A toy robot's left hand has a hard body and a soft four-finger piece. Design the back of that body, which faces outwards. Datum: the wrist's centre; sizes in mm.

- Forearm: an opening 25.2 fore and aft by 14.2, through a shelf 1.1 thick, centred 3.4 up. The hand hangs from it and does not turn.
- Palm: meets on a slanted plane, from 0 at 2 up to 6 inwards at 35 down. Joined 21.5 down, 15 ahead and behind.
- Finger piece: 36 wide and 7.8 thick, centred 6 inwards, with its root 28 down. On its back is a catch 1.8 high and 23.8 wide, 28 to 31.9 down.
- A child pulls the fingers with 20 N; they must stay in.
- Room: 50 fore and aft, 15 outwards.
- 100,000 a year, in the robot's blue.

The hand is trapped, not fastened, at both ends. At the wrist, half of a neck passes through the forearm's opening. A collar 2 mm wider on each side rests over the shelf with 0.2 mm of play.

At the other end, the wall closes at 34 mm down, with a window 36.2 mm wide for the fingers. Their catch lies behind that 1.8 mm wall and overlaps it by 1.7 mm along 23.8 mm. The 20 N pull is therefore well under 1 MPa on the wall. A rib just above the root stops the fingers from being pushed in.

I mould the shell in ABS, 1.8 mm thick, pulled straight outwards, and spray it blue. Screws enter from the palm into blind pilots, so none show here. Four ridges, about 2.6 mm wide and 0.9 mm proud, suggest knuckles.

The part in CadQuery (millimetres):

```python
"""Left hand back."""

import math
import cadquery as cq


def tan(angle):
    return math.tan(math.radians(angle))


WALL, RIB = 1.8, 1.1
DRAFT = 1
RIB_DRAFT = 0.6
RIDGE = 4
FIT = 0.1
LEAD_IN = 0.3
WRIST_SHELF, WRIST_NECK = 3.4, (7, 12.5)  # over the wrist
HAND_ROWS = [(6, -13.3, 13.3, [(4, -12.3), (6.5, -8), (6.5, 8), (4, 12.3)], [(7, -12), (11, -8.5), (11, 8.5), (7, 12)]),
             (-9, -18.3, 18.3, [(6.5, -16.5), (10.6, -10.5), (10.6, 10.5), (6.5, 16.5)], [(6.5, -17.3), (10.8, -14), (10.8, 14), (6.5, 17.3)]),
             (-24, -20.8, 20.8, [(6.5, -19), (10.6, -12.5), (10.6, 12.5), (6.5, 19)], [(5, -20), (8.8, -16.5), (8.8, 16.5), (5, 20)]),
             (-39, -20.4, 20.4, [(3.8, -19.6), (5.6, -14), (5.6, 14), (3.8, 19.6)], [(3.6, -19.8), (5.2, -17), (5.2, 17), (3.6, 19.8)])]
HAND_SEAM, HAND_END, KNUCKLES = ((0, 2), (-6, -35)), -34, (-29.5, -17)
DIGIT_THICK = 7.8
FINGER_ROOT = (-6, -28)
FINGER_PITCH = 8.8
FINGER_WIDE = 9.6
SCREW_LENGTH, SCREW_SEAT = 6, 2.4
BOSS_D, SPIGOT_D, PILOT_D = 4.1, 3.5, 1.55
SPIGOT = 1.2
HAND_SCREWS, MEET = [(15, -21.5), (-15, -21.5)], -2.6  # spots (y, z), and the x at which the bosses meet

# The corners of a ring that each face of the hand spans, and the slopes at even steps of a curve through 2 to 4 points
PANELS = [(0, 1, 2), (2, 3), (3, 4, 5), (5, 6), (6, 7, 8), (8, 9, 10), (10, 11), (11, 12, 13), (13, 14), (14, 15, 0)]
SLOPES = {2: [(-1, 1), (-1, 1)],
          3: [(-3, 4, -1), (-1, 0, 1), (1, -4, 3)],
          4: [(-11, 18, -9, 2), (-2, -3, 6, -1), (1, -6, 3, 2), (-2, 9, -18, 11)]}


def weighted(weights, points):
    return sum((p * float(w) for p, w in zip(points, weights)), cq.Vector(0, 0, 0))


def seam_x(z):
    (x0, z0), (x1, z1) = HAND_SEAM
    return x0 + (x1 - x0) * (z - z0) / (z1 - z0)


def half(front, back, side):
    """A side has four edges (distance from the seam, y), from the front to the back."""
    (a, b, c, d), lean = side, tan(RIDGE) / 4
    return [(a[0] / 2, (3 * front + a[1]) / 4 + a[0] * lean), a, b,
            ((b[0] + c[0]) / 2 + (c[1] - b[1]) / 40, (b[1] + c[1]) / 2),
            c, d, (d[0] / 2, (3 * back + d[1]) / 4 - d[0] * lean)]


def set_in(net, inset):
    """The corners of the hand, moved in by inset from all the faces that meet there."""
    moved = []
    for i, ring in enumerate(net):
        end = cq.Vector(0, 0, {0: 1, len(net) - 1: -1}.get(i, 0))
        row = []
        for j, spot in enumerate(ring):
            along = weighted(SLOPES[4][i], [r[j] for r in net])
            sides = []
            for panel in PANELS:
                if j in panel:
                    around = weighted(SLOPES[len(panel)][panel.index(j)], [ring[k] for k in panel])
                    sides.append(along.cross(around).normalized())
            mitre = end
            for _ in range(25):
                mitre = mitre + weighted([(1 - mitre.dot(n)) / len(sides) for n in sides], sides)
                mitre = mitre + end * (1 - mitre.dot(end))
            p = spot - mitre * inset
            row.append(cq.Vector(seam_x(p.z), p.y, p.z) if j in (0, 8) else p)
        moved.append(row)
    return moved


def section(net, t):
    """The outline of the hand at t, which counts the rows from 0 to 3."""
    weights = [math.prod((t - k) / (i - k) for k in range(4) if k != i) for i in range(4)]
    ring = [weighted(weights, column) for column in zip(*net)]
    edges = []
    for panel in PANELS:
        a, *middle, b = [ring[k] for k in panel]
        if middle:
            edges.append(cq.Edge.makeBezier([a, middle[0] * 2.0 - (a + b) * 0.5, b]))
        else:
            edges.append(cq.Edge.makeLine(a, b))
    return cq.Wire.assembleEdges(edges)


def limb(inset):
    """The hand through its rows of (z, front, back, outer side, inner side), set in by inset."""
    net = []
    for z, front, back, outer, inner in HAND_ROWS:
        ring = [(0, front), *half(front, back, outer), (0, back),
                *((-u, y) for u, y in reversed(half(front, back, inner)))]
        net.append([cq.Vector(seam_x(z) + u, y, z) for u, y in ring])
    if inset:
        net = set_in(net, inset)
    return cq.Workplane(obj=cq.Solid.makeLoft([section(net, k / 6) for k in range(19)]))


def block(u0, u1, v0, v1, h0, h1, draft=RIB_DRAFT):
    """A block over y, z and x that narrows toward h1 by the draft."""
    return (
        cq.Workplane("YZ", origin=(h0, (u0 + u1) / 2, (v0 + v1) / 2))
        .rect(u1 - u0, v1 - v0)
        .extrude(h1 - h0, taper=draft)
    )


def posts(d, h0, h1, draft):
    """Round posts or holes at the screws, of diameter d at h0; they narrow toward h1 by the draft."""
    high = h1 - h0
    return cq.Compound.makeCompound([
        cq.Solid.makeCone(d / 2, d / 2 - high * tan(draft), high, cq.Vector(h0, y, z), cq.Vector(1, 0, 0))
        for y, z in HAND_SCREWS
    ])


def hand_skin(t):
    x, y = WRIST_NECK
    low, high = WRIST_SHELF - 0.8, WRIST_SHELF + 0.75
    body = limb(t).intersect(block(t - 30, 30 - t, HAND_END + t, low - t, -12, 20), clean=False)
    if t:
        wrist = block(t - y, y - t, -4, 9, -3, x - t)
    else:
        wrist = block(-y, y, -1, high + 0.7, -3, x).union(block(-y - 2, y + 2, high, high + 1.4, -3, x))
    return body.union(wrist, clean=False)


skin, room = hand_skin(0), hand_skin(WALL)

# The half of the hand over the slanted seam
(x0, z0), (x1, z1) = HAND_SEAM
over_seam = (
    cq.Workplane(cq.Plane(origin=(x0, 0, z0), xDir=(0, 1, 0), normal=(z0 - z1, 0, x1 - x0)))
    .rect(100, 100)
    .extrude(40)
)

# A rib behind the fingers, which thickens toward its root
root = FINGER_ROOT[1] + 0.95
thick = RIB / 2 + 29 * tan(RIB_DRAFT)
rib = (
    cq.Workplane("XZ")
    .polyline([(-9, root - RIB / 2), (20, root - thick), (20, root + thick), (-9, root + RIB / 2)])
    .close()
    .extrude(22, both=True)
)

bosses = posts(BOSS_D, MEET, MEET + 60, -RIB_DRAFT)
spigots = (
    cq.Workplane("YZ", origin=(MEET - SPIGOT, 0, 0))
    .pushPoints(HAND_SCREWS)
    .circle(SPIGOT_D / 2)
    .extrude(SPIGOT + 0.8)
    .faces("<X")
    .edges()
    .chamfer(LEAD_IN)
)

# Pilot holes cored down to the wall
y, z = HAND_SCREWS[0]
ray = cq.Edge.makeLine(cq.Vector(MEET, y, z), cq.Vector(30, y, z)).intersect(room.val())
depth = max(v.X for v in ray.Vertices()) - MEET
least = SCREW_LENGTH - SCREW_SEAT + 0.7
pilots = posts(PILOT_D + 0.06, MEET - 2, MEET + min(max(depth - 0.4, least), 9 * PILOT_D), 0.55)

# The window for the fingers widens toward the palm
x, z = FINGER_ROOT
wide = 1.5 * FINGER_PITCH + FINGER_WIDE / 2 + FIT
top = x + DIGIT_THICK / 2 + FIT
more = (top - (x - 8)) * tan(RIB_DRAFT)
finger_window = block(-wide - more, wide + more, HAND_END - 2 - more, z + FIT + more, x - 8, top)

# Ridges over the knuckles
knuckles = (
    cq.Workplane("YZ")
    .pushPoints([(y, sum(KNUCKLES) / 2) for y in (-9.6, -3.2, 3.2, 9.6)])
    .rect(2.8 - 2 * 1.2, KNUCKLES[1] - KNUCKLES[0] - 2 * 1.2)
    .offset2D(1.2)
    .extrude(16, taper=DRAFT)
    .intersect(limb(-0.9), clean=False)
    .cut(limb(WALL / 2), clean=False)
)

result = (
    skin.intersect(over_seam, clean=False)
    .cut(room.cut(rib, clean=False).cut(bosses, clean=False), clean=False)
    .union(spigots, clean=False)
    .cut(pilots, clean=False)
    .cut(finger_window, clean=False)
    .union(knuckles, clean=False)
)
```
